This housing swings on the end of a robot's forearm and carries the tool's reducer. Datum: where the bend axis crosses the forearm axis; mm, looking forward.
- Right: the bend reducer's case, in a 150 seat, flange on a face 70 out, twelve M5 on 161.
- Left: a ball bearing 72 across, 59 to 68 out, with a 68 seal inside it.
- Ahead: the tool reducer on a face 124 ahead, 100 spigot, twelve M5 on 125. The ball bearing of its input, 42 across, sits in the housing 107 to 119 ahead.
- A gear shaft parallel to the bend axis, 84 ahead, in a cartridge with a 40 spigot and four M4 on 47, entering from the left. An idler stands 42 ahead, on a face 72 left. A cover over these gears sits on the same face, with six M5: 35 up and down at 108 ahead, 41 at 37 ahead, 34 at 32 behind.
- On top: a gauge for zeroing the joints, on a pad 76 up, with two 4 pins 12 apart, 112 ahead.
- Between them the forearm's head, 90 wide and 50 in radius, with a flange 148 across from 33 to 45 right and a neck 74 high behind it, must clear at 125° of bend either way.
- Bend torque: 193 N m at rest, 600 peak.
- Grease inside, IP54 outside. 1,200 a year.

The housing hangs at the end of a long arm, so it is A356. It is one sand casting, because the 150 seat on the right and the 72 seat on the left have to share an axis.

A drum 140 across carries the tool reducer, and two cheeks run back from it past the forearm's head. The drum's rear is cut to a wedge, which lets the head swing to 125° both ways.

The right cheek is a disc 172 across, as wide as its reducer's flange. Peak torque pulls there at 600 / 0.0805 = 7.5 kN. Twelve M5 screws at about 10 kN each hold 18 by friction. The left cheek is 25 thick, enough for bearing and seal side by side, and its outer face carries the idler.

Short drilled passages lead grease from threaded plugs to the gears, so it can be renewed without opening the wrist.

CAD program (CadQuery, mm):

```python
"""Wrist housing."""

import math
import cadquery as cq

CENTRE = (0, 0)


def polar(radius, angle, about=CENTRE):
    return (about[0] + radius * math.cos(math.radians(angle)), about[1] + radius * math.sin(math.radians(angle)))


def circle_of(count, across, first=0, about=CENTRE):
    return [polar(across / 2, first + 360 * k / count, about) for k in range(count)]


def grid(along, across):
    return [(a, b) for a in along for b in across]


def both_sides(corners):
    """An outline from its half, mirrored in the second coordinate."""
    return corners + [(a, -b) for a, b in corners[::-1] if b]


FLANGE_REACH = 175
STOCK = 3  # on cast faces that are machined
LEAD_IN = 0.5
H7 = 0.02  # added to the seats of spigots and of bearing rings that slide: the middle of H7
FLOAT = 0.5  # end play of a bearing that doesn't locate its shaft
GAUGE_PIN = 4  # across, of the two pins that hold the gauge for zeroing the joints
PITCH = {4: 0.7, 5: 0.8, 10: 1.5}
TAP_DRILL = {4: 3.3, 5: 4.2, 10: 8.5}
J6_PILOT, J6_OUT = 100, 37
J6_CASE_HOLES = circle_of(12, 125, 15)
WAVE_HUB = 17
J5_ACROSS = 172
J5_CAN = 150
J5_OUTER_HOLES = circle_of(12, 161, 15)
CROSS_GEAR = (1.5, 28)  # module, teeth
CROSS_APART = CROSS_GEAR[0] * CROSS_GEAR[1]

NECK = (45, 37)  # half width, half height
WRIST_FACE = -FLANGE_REACH + 14 + J6_OUT
WRIST_NEAR, WRIST_FAR = -72, 70
WRIST_RADIUS = 70
FRONT_SHAFT_AT = (-2 * CROSS_APART, 0)
WRIST_IDLER_AT = (-CROSS_APART, 0)
WRIST_SIDE = [(-121, 44), (-90, 50), (0, 50), (46, 43)]
WRIST_COVER_SCREWS = [(x, side * z) for x, z in ((-108, 35), (-37, 41), (32, 34)) for side in (-1, 1)]
FRONT_SHOULDER = 51
WRIST_SEAL, WRIST_SEAL_AT, WRIST_BEARING = (55, 68, 8), 50, (59, 68)
CARTRIDGE_SCREWS = circle_of(4, 47, 45, FRONT_SHAFT_AT)
STUD_SPIGOT = (8, 6)
J6_PLUGS, J6_PASSAGE = grid((-101,), (-34, 34)), 14
BEVEL_PLUG, SIDE_PLUG, SIDE_PASSAGE = (-96, 0), (-54, -60), -33
WAYS = {"-X": (-1, 0, 0), "+Y": (0, 1, 0), "-Y": (0, -1, 0), "+Z": (0, 0, 1), "-Z": (0, 0, -1)}


def point(axis, level, at=CENTRE):
    return {"X": (level, *at), "Y": (at[0], level, at[1]), "Z": (*at, level)}[axis[-1]]


def facing(side, level, at=CENTRE):
    """The place of a piece whose own z points to that side."""
    return cq.Location(cq.Plane(origin=point(side, level, at), xDir=point(side, 0, (1, 0)), normal=WAYS[side]))


def turned(side, top, section, spots):
    """Revolves (radius, level) corners and puts the piece at each spot."""
    tool = cq.Workplane("XZ").polyline(section).close().revolve(360, (0, 0, 0), (0, 1, 0)).val()
    return cq.Workplane("XY").newObject([tool.moved(facing(side, top, spot)) for spot in spots])


def pocket(side, top, floor, across, at=CENTRE):
    r, depth = across / 2, abs(top - floor)
    return turned(side, top, [(0, 0), (r, 0), (r, -depth), (0, -depth)], [at])


def seat(side, top, floor, across, at=CENTRE):
    r, depth = across / 2, abs(top - floor)
    return turned(side, top, [(0, 0), (r + LEAD_IN, 0), (r, -LEAD_IN), (r, -depth), (0, -depth)], [at])


def spigot_seat(side, top, floor, across, at=CENTRE):
    return seat(side, top, floor, across + H7, at)


def drill_point(across):
    """Carbide drills have a point of 140 degrees."""
    return across / 2 * math.tan(math.radians(20))


def drilled(side, top, floor, across, spots):
    r, depth = across / 2, abs(top - floor)
    return turned(side, top, [(0, 0), (r, 0), (r, -depth), (0, -depth - drill_point(across))], spots)


def reamed(side, top, floor, across, spots):
    r, depth = across / 2, abs(top - floor) + 1
    return turned(side, top, [(0, 0), (r, 0), (r, -depth), (0, -depth - drill_point(across))], spots)


def tapped(side, top, depth, thread, spots):
    r, pilot, deep = thread / 2, TAP_DRILL[thread], depth + 3 * PITCH[thread]
    section = [(0, 0), (r, 0), (r, -depth), (pilot / 2, -depth), (pilot / 2, -deep), (0, -deep - drill_point(pilot))]
    return turned(side, top, section, spots)


# the drum behind the flange, cut back to a wedge that clears the forearm at 125 degrees
front = WRIST_FACE - STOCK
wedge = (
    cq.Workplane("XZ")
    .polyline(both_sides([(front - 1, 72), (-103, 72), (-61, 15), (-55, 0)]))
    .close()
    .extrude(80, both=True)
    .edges("|Y")
    .edges(">>X[-2]")
    .fillet(6)
)
drum = (
    cq.Workplane("YZ", origin=(front, 0, 0))
    .circle(WRIST_RADIUS)
    .extrude(-40 - front)
    .intersect(wedge)
    .cut(cq.Workplane("XZ", origin=(0, 60, 0)).circle((J5_CAN + 3) / 2).extrude(60 - 31))
)

far_top = WRIST_FAR + STOCK
far_plate = (
    cq.Workplane("XZ", origin=(0, far_top, 0))
    .polyline(both_sides([(-116, 54), (-22, 82), (0, 82)]))
    .close()
    .extrude(far_top - 48)
    .edges("|Y")
    .edges("<X")
    .fillet(14)
    .union(cq.Workplane("XZ", origin=(0, far_top, 0)).circle(J5_ACROSS / 2).extrude(far_top - 48))
)

near_top = -NECK[0] - 2
near_plate = (
    cq.Workplane("XZ", origin=(0, near_top, 0))
    .polyline(both_sides(WRIST_SIDE))
    .close()
    .extrude(near_top - (WRIST_NEAR - STOCK))
    .edges("|Y")
    .edges(">>X[1] or >>X[2]")
    .fillet(150)
    .edges("|Y")
    .edges("<X")
    .fillet(10)
    .edges("|Y")
    .edges(">X")
    .fillet(16)
)

gauge_pad = (
    cq.Workplane("XY", origin=(-112, 0, 55))
    .rect(14, 24)
    .extrude(WRIST_RADIUS + 6 - 55)
    .edges("|Z")
    .fillet(4)
    .faces(">Z")
    .edges()
    .fillet(2)
)

body = drum.union(far_plate).union(near_plate).union(gauge_pad)

# the cast room
body = (
    body.cut(cq.Workplane("XZ", origin=(0, 100, 0)).circle((J5_CAN - 6) / 2).extrude(100 - 47))
    .cut(cq.Workplane("XZ", origin=(0, -46, 0)).circle(64 / 2).extrude(100 - 46))
    .cut(pocket("-X", -150, FRONT_SHAFT_AT[0] - 19, 36))
    .cut(pocket("-X", FRONT_SHAFT_AT[0] - 19, FRONT_SHAFT_AT[0] + 12, 44))
)

# the flange side
body = (
    body.cut(pocket("-X", WRIST_FACE - STOCK - 1, WRIST_FACE, 2 * WRIST_RADIUS + 4))
    .cut(spigot_seat("-X", WRIST_FACE, WRIST_FACE + 7, J6_PILOT))
    .cut(spigot_seat("-X", WRIST_FACE + 7, WRIST_FACE + WAVE_HUB, 42))
    .cut(pocket("-X", WRIST_FACE + WAVE_HUB, FRONT_SHAFT_AT[0] - 18, 39.5))
    .cut(tapped("-X", WRIST_FACE, 10.5, 5, J6_CASE_HOLES))
    .cut(drilled("-X", WRIST_FACE + 7, J6_PLUGS[0][0], 6, [(J6_PASSAGE, z) for _, z in J6_PLUGS]))
)

# the far side
body = (
    body.cut(cq.Workplane("XZ", origin=(-16, far_top + 1, 0)).rect(210, 178).extrude(STOCK + 1))
    .cut(spigot_seat("+Y", WRIST_FAR, 47, J5_CAN))
    .cut(tapped("+Y", WRIST_FAR, 24, 5, J5_OUTER_HOLES))
    .cut(drilled("+Y", WRIST_FAR, J6_PASSAGE - 4, TAP_DRILL[10], [*J6_PLUGS, BEVEL_PLUG]))
    .cut(tapped("+Y", WRIST_FAR, 13, 10, [*J6_PLUGS, BEVEL_PLUG]))
)

# the near side
body = (
    body.cut(cq.Workplane("XZ", origin=(-38, WRIST_NEAR, 0)).rect(174, 106).extrude(STOCK + 1))
    .cut(spigot_seat("-Y", WRIST_NEAR, FLOAT - WRIST_BEARING[0], 72))
    .cut(seat("-Y", FLOAT - WRIST_BEARING[0], -WRIST_SEAL_AT, WRIST_SEAL[1]))
    .cut(pocket("-Y", WRIST_NEAR, -FRONT_SHOULDER, 56, FRONT_SHAFT_AT))
    .cut(spigot_seat("-Y", -FRONT_SHOULDER, -8, 40, FRONT_SHAFT_AT))
    .cut(tapped("-Y", -FRONT_SHOULDER, 17.5, 4, CARTRIDGE_SCREWS))
    .cut(tapped("-Y", WRIST_NEAR, 14, 5, WRIST_COVER_SCREWS))
    .cut(reamed("-Y", WRIST_NEAR, WRIST_NEAR + STUD_SPIGOT[1] + 0.5, STUD_SPIGOT[0], [WRIST_IDLER_AT]))
    .cut(tapped("-Y", WRIST_NEAR, 18.5, 5, [WRIST_IDLER_AT]))
    .cut(drilled("-Y", WRIST_NEAR, SIDE_PLUG[1], 6, [(SIDE_PLUG[0], SIDE_PASSAGE)]))
)

# below and above
result = body.cut(tapped("-Z", -WRIST_SIDE[1][1], 13, 10, [SIDE_PLUG])).cut(
    reamed("+Z", WRIST_RADIUS + 6, WRIST_RADIUS, GAUGE_PIN, grid((-112,), (-6, 6)))
)
```
